A 12 mm floating cable leaves a pool robot upward through its deck, a plastic plate 2.5 mm thick. So that the deck can be fitted with the cable already connected, its 19 mm hole opens to the front through a slot 12.6 mm wide, which reaches the deck's edge about 15 mm from the hole's centre. There the deck turns down in a skirt, 2.5 mm thick, whose foot lies about 9 mm below the plate's top, and the slot runs down through the skirt too. We need the piece that closes hole and slot round the cable. It waits on the cable and is pushed down from above by hand. It must guard the cable from the plate's edge, stay put when the cable swings, and stand sun and chlorine. Yearly need: 60,000.

The cable must be able to bend without rubbing, and the piece has to squeeze into place by hand, so it is soft: a TPE moulding. The bore is 12.2 mm, loose enough to slide along the cable.

The neck is 19.5 mm in the 19 mm hole, a squeeze of 0.25 mm all round. Below the plate it swells by another 0.2 mm and then tapers to a lead-in, so it pops through and holds. A flange 27 mm across covers the hole's edge and rises 3.5 mm along the cable.

A plain round grommet would leave the slot open and let the cable work forward. This one has a tongue, 12.8 mm wide and as thick as the plate, that fills the slot. At its front end the tongue turns down, to 7.5 mm below the plate's top, and so fills the slot in the skirt too, but for the lowest 1.5 mm or so. The mould parts under the flange, and a core pin forms the bore.

The model, in FreeCAD:

```python
"""Cable grommet. Its tongue fills the deck's slot."""

import math
import FreeCAD as App
import Part
from FreeCAD import Vector

WALL = 2.5
DRAFT = 0.7
CABLE_D = 12
GROMMET_D = 19
CABLE_SLOT = 12.6


def lean(z0, z1, draft=DRAFT):
    return abs(z1 - z0) * math.tan(math.radians(draft))


def inset(points, by):
    """The polygon with every side moved inward."""
    area = sum(a[0] * b[1] - a[1] * b[0] for a, b in zip(points, points[1:] + points[:1]))
    moved = []
    for a, b, c in zip(points[-1:] + points, points, points[1:] + points[:1]):
        u = Vector(b[0] - a[0], b[1] - a[1], 0).normalize()
        v = Vector(c[0] - b[0], c[1] - b[1], 0).normalize()
        step = Vector(-u.y - v.y, u.x + v.x, 0) * (math.copysign(1, area) * by / (1 + u.dot(v)))
        moved.append((b[0] + step.x, b[1] + step.y))
    return moved


def polygon(points):
    """A flat face with the given corners."""
    return Part.Face(Part.makePolygon(points + points[:1]))


def prism(points, z0, z1):
    start = [Vector(x, y, z0) for x, y in points]
    end = [Vector(x, y, z1) for x, y in inset(points, lean(z0, z1))]
    faces = [polygon(start), polygon(end)]
    for a, b, c, d in zip(start, start[1:] + start[:1], end[1:] + end[:1], end):
        faces.append(polygon([a, b, c, d]))
    return Part.Solid(Part.Shell(faces))


def turned(points):
    """A profile in (r, z), revolved about z."""
    return polygon([Vector(r, 0, z) for r, z in points]).revolve(Vector(0, 0, 0), Vector(0, 0, 1), 360)


bore, skin, side = CABLE_D / 2 + 0.1, GROMMET_D / 2 + 0.25, CABLE_SLOT / 2 + 0.1
grommet = turned([(bore, -6), (skin - 1, -6), (skin + 0.2, -3), (skin, -WALL), (skin, 0), (13.5, 0), (13, 2), (9, 3.5), (bore, 3.5)])
grommet = grommet.multiFuse([
    prism([(-8, -side), (-14, -side), (-15.4, side), (-8, side)], 0, -WALL),
    prism([(-12, -side), (-14, -side), (-15.4, side), (-13.4, side)], 0, -7.5),
]).removeSplitter()

result = grommet
Part.show(result)
```
